Two of these stand side by side, 34 mm apart, and carry a robot's nodding head. One design must serve both sides. Datum: the pivot pin of the nod cylinder; z up, y to the back.

- Foot: a turned spindle with flat sides that end below in a step at z −10, M4 threads at y ±9.5, z 0; the 6 mm pin passes at (0, 0).
- Top: flanged ball bearing, 13 mm outside and 5 wide, at (0, 192).
- A spacer between the plates takes an M4 screw at (18, 127).
- A cable clip needs an M5 thread at (17, 113).
- Load: the cylinder pushes up to 100 N from the pin to a point 46 mm in front of the bearing.
- Air tubes rub past the edges.
- Visible, indoors; 4 a year.

The cylinder leans forward, so it pushes the bearing forward with 100 × 46 / 197 = 23 N. Over 192 mm that makes 4.5 N m at the foot, half for each plate. In 4 mm plate about 30 mm wide, less its three holes, this is some 6 MPa. 6061-T6 aluminium is ample.

I laser-cut the outline and finish the bearing seat and small holes in a drill jig. The seat is 0.015 mm under the bearing's size and has a lead-in on both faces, so the bearing can go in from either side and the same plate serves left and right.

The top narrows to 26 mm at the bearing, which leaves at least 4.5 mm round it. Lower down the plate swells backwards to take the spacer's and clip's holes. There is also an 18 mm round window at (−4, 132). The plates are tumbled, since tubes pass their edges.

The model, in build123d:

```python
"""Neck plate. Here z counts from 113 mm below the nod cylinder's pin, and x runs through the thickness."""

from build123d import *

CLEAR = {3: 3.4, 4: 4.5, 5: 5.5, 6: 6.6, 8: 9.0}  # ISO 273 medium
TIGHT = 0.015  # a seat under its bearing: N7
LEAD_IN = 0.3  # chamfer of seats and spigots
HEAD_STEP = 103
HEAD_PIN = 113
HEAD_SCREWS = 9.5
FORK_T = 4
GIMBAL_Z = 305  # height of the bearing
NECK_PLATE = [(-15, HEAD_STEP), (15, HEAD_STEP), (20, 190, 100), (34, 245, 30), (11, GIMBAL_Z + 11, 11), (-11, GIMBAL_Z + 11, 10), (-11, 280, 20), (-26, 240, 30), (-18, 190, 100)]
NECK_SPACER = (18, 240)
NECK_CLIP = (17, 226)
FLANGED = {"F686": (6, 13, 5, 15, 1), "F688": (8, 16, 5, 18, 1), "F6900": (10, 22, 6, 25, 1.5)}  # bore, outside, width, flange, its thickness
X = Vector(1, 0, 0)
Y = Vector(0, 1, 0)
DOWN = (Align.CENTER, Align.CENTER, Align.MAX)
BOTH = (-1, 1)


def facing(point, way, across=None):
    """A place at point whose z points along way, and whose x along across."""
    return Plane(origin=point, x_dir=across, z_dir=way).location


def outline(corners):
    with BuildSketch() as sketch:
        Polygon(*[c[:2] for c in corners], align=None)
        for u, v, size in (c for c in corners if len(c) > 2):
            corner = sketch.vertices().sort_by_distance((u, v, 0))[0]
            fillet(corner, size) if size > 0 else chamfer(corner, -size)
    return sketch.sketch


def slab(sketch, axis, start, end, mode=Mode.ADD):
    """Extrudes a sketch along an axis: (y, z) along X, (x, z) along Y, (x, y) along Z."""
    plane = Plane.YZ if axis == X else Plane.XZ if axis == Y else Plane.XY
    extrude(Pos(axis * start) * (plane * sketch), amount=end - start, dir=axis, mode=mode)


def drill(d, depth, way, *points):
    """Holes into the face that looks along way."""
    with Locations(*[facing(p, way) for p in points]):
        Cylinder(d / 2, depth, align=DOWN, mode=Mode.SUBTRACT)


def ream(d, depth, way, *points):
    """Holes reamed to a fit, with a lead-in."""
    drill(d, depth, way, *points)
    with Locations(*[facing(p, way) for p in points]):
        Cone(d / 2, d / 2 + LEAD_IN, LEAD_IN, align=DOWN, mode=Mode.SUBTRACT)


def side_plate(sketch, thickness, holes, seats=()):
    """A plate across X; holes: {diameter: [(y, z), ...]}; seats: (diameter, y, z), with a lead-in on both faces."""
    slab(sketch, X, -thickness / 2, thickness / 2)
    for d, points in holes.items():
        drill(d, thickness, X, *[(thickness / 2, y, z) for y, z in points])
    for d, y, z in seats:
        for s in BOTH:
            ream(d, thickness, s * X, (s * thickness / 2, y, z))


def spindle_holes():
    """A fork plate's two screws, and the hole for the cylinder's pin."""
    return {CLEAR[4]: [(s * HEAD_SCREWS, HEAD_PIN) for s in BOTH], CLEAR[6]: [(0, HEAD_PIN)]}


with BuildPart() as part:
    side_plate(outline(NECK_PLATE), FORK_T, {**spindle_holes(), 18: [(-4, 245)], 5: [NECK_CLIP]}, [(FLANGED["F686"][1] - TIGHT, 0, GIMBAL_Z)])  # M5
    drill(CLEAR[4], FORK_T, X, (FORK_T / 2, *NECK_SPACER))

result = part.part
```
